A driverless stacker has to know when a pallet sits fully on its forks. A photoelectric switch looks forward through a hole in the upright steel face behind the forks, and this piece holds it.

- Hole in the face: 26 mm; the face is 12 mm thick, and its lower edge runs 23 mm below the hole's middle.
- Switch: M18 barrel, with a head 24 mm across and 5 mm high, and a nut of 24 mm across flats behind.
- Pallets bump the front of the face, and mustn't reach the switch.
- The switch must be replaceable from behind or in front with hand tools.
- The piece carries only the switch, some 60 g.
- Make 200 a year.

If the switch is clamped behind the face, its 5 mm head lies inside the 12 mm hole, 7 mm back from where the pallet strikes. So the piece is a small plate across the back of the hole.

It's 40 mm square, which laps the 26 mm hole by 7 mm all round for the weld and stays 3 mm above the face's lower edge. The nut, under 28 mm over its corners, has a flat seat. The hole is 18.5 mm, a free fit for M18.

The load is next to nothing, so 4 mm of S235 is ample. It's laser cut with 4 mm corners and coated together with the carriage.

The model, in build123d:

```python
"""Switch plate. It holds the load switch behind the face, where the pallet can't strike it."""

from build123d import *

NOSE_T = 4


def outline(*corners):
    """A closed outline; a corner is (u, v), or (u, v, radius)."""
    with BuildSketch() as sketch:
        Polygon(*[c[:2] for c in corners], align=None)
        for c in corners:
            if len(c) > 2:
                fillet(sketch.vertices().sort_by_distance((*c[:2], 0))[0], c[2])
    return sketch.face() if sketch.face().normal_at().Z > 0 else -sketch.face()


def rectangle(u0, u1, v0, v1, *radius):
    return outline((u0, v0, *radius), (u1, v0, *radius), (u1, v1, *radius), (u0, v1, *radius))


def holes(diameter, spots, plane=Plane.XY, depth=2500):
    with Locations(*[plane.location * Pos(*spot) for spot in spots]):
        Hole(diameter / 2, depth)


with BuildPart() as plate:
    extrude(Plane.YZ * rectangle(-20, 20, -20, 20, 4), -NOSE_T)
    holes(18.5, [(0, 0)], Plane.YZ)

result = plate.part
```
